At the top of a 16 mm steel mast, two corrugated hoses of 34 mm diameter must be kept side by side while a robot's slide pulls them to and fro. Their axes are 46 mm apart. The mast's axis is parallel to both and lies 45 mm to the side of the line that joins them, level with its middle; its end gives 36 mm to hold on to. The hoses tug with about 50 N, and their ribs must not be crushed. 300 a year.

I guide the hoses rather than squeeze them: two 35 mm bores leave 1 mm of play, so nothing crushes the ribs. One solid block of 6061-T6 then needs no second half and no clamping screws. The hoses are threaded through it at assembly.

With the bores 46 mm apart, 11 mm of metal stays between them, and 6.5 mm is left outside them. The block is 36 mm high, to use the whole length the mast offers. A 40 mm wide neck reaches back to the mast, where a 16.5 mm bore slides over the bar. An M6 set screw from the side fixes height and angle; it has nearly 12 mm of thread. At 300 a year, milling from a block needs no tooling. Large corner radii keep the outside smooth beside the moving hoses. On sharp mouths the tugged hoses would chafe their ribs through, so all four mouths of the hose bores are rounded to 3 mm; that leaves 3.5 mm of flat face outside the bores and 5 mm between them.

The model, in build123d:

```python
"""Hose clamp."""

import math
from build123d import *

PX = (1, 0, 0)
PY = (0, 1, 0)
UP = (0, 0, 1)
DOWN = (0, 0, -1)
BOTH = (-1, 1)
HOSE_D = 34
HOSE_SPACING = 46
MAST_D = 16
HOSE_CLAMP_ARM = 45
HOSE_CLAMP_HEIGHT = 36
ADD, CUT = Mode.ADD, Mode.SUBTRACT


def section_plane(axis, at):
    """The plane axis = at, and the axis."""
    return {"x": (Plane.YZ.offset(at), PX), "y": (Plane.XZ.offset(-at), PY), "z": (Plane.XY.offset(at), UP)}[axis]


def frame(origin, z=UP, x=None):
    return Plane(origin, x_dir=x, z_dir=z).location if x else Plane(origin, z_dir=z).location


def outline(plane, points, *voids):
    """A sketch through points (u, v), or (u, v, radius) where the corner is rounded, less its voids."""
    with BuildSketch(plane) as sketch:
        for loop in (points, *voids):
            mode, ends = ADD if loop is points else CUT, []
            if not any(p[2:] and p[2] for p in loop):
                Polygon(*(p[:2] for p in loop), align=None, mode=mode)
                continue
            for before, here, after in zip([loop[-1], *loop], loop, [*loop[1:], loop[0]]):
                p, radius = Vector(here[:2]), here[2] if len(here) > 2 else 0
                a, b = (Vector(before[:2]) - p).normalized(), (Vector(after[:2]) - p).normalized()
                half = math.radians(a.get_angle(b)) / 2
                back = radius / math.tan(half)
                ends.append((p + a * back, p + (a + b).normalized() * (radius / math.sin(half) - radius), p + b * back) if radius else (p, None, p))
            with BuildLine():
                for (start, crown, end), following in zip(ends, [*ends[1:], ends[0]]):
                    if crown is not None:
                        ThreePointArc(start, crown, end)
                    if (following[0] - end).length > 1e-6:
                        Line(end, following[0])
            make_face(mode=mode)
    return sketch.sketch


def prism(axis, points, span, mode=ADD, voids=()):
    """Extrudes an outline along x (points are y, z), y (x, z) or z (x, y)."""
    plane, way = section_plane(axis, min(span))
    add(extrude(outline(plane, points, *voids), abs(span[1] - span[0]), dir=way, mode=Mode.PRIVATE), mode=mode)


def rods(points, way, d, length, mode=ADD):
    with Locations(*(frame(p, way) for p in points)):
        Cylinder(d / 2, length, align=(Align.CENTER, Align.CENTER, Align.MIN), mode=mode)


def drill(points, way, d, depth):
    rods(points, way, d, depth, CUT)


half, wing, nose = HOSE_CLAMP_HEIGHT / 2, HOSE_SPACING / 2 + 24, -HOSE_CLAMP_ARM - 16
with BuildPart() as part:
    prism("z", [(24, -wing, 14), (24, wing, 14), (-24, wing, 14), (-24, 20, 8), (nose, 20, 5), (nose, -20, 5), (-24, -20, 8), (-24, -wing, 14)], (-half, half))
    drill([(0, s * HOSE_SPACING / 2, half) for s in BOTH], DOWN, HOSE_D + 1, 2 * half)
    fillet(part.edges().filter_by(GeomType.CIRCLE).group_by(SortBy.RADIUS)[-1], 3)  # the hose bores' mouths, so that the ribs don't chafe
    drill([(-HOSE_CLAMP_ARM, 0, half)], DOWN, MAST_D + 0.5, 2 * half)
    drill([(-HOSE_CLAMP_ARM, -20, 0)], PY, 6, 20)

result = part.part
```
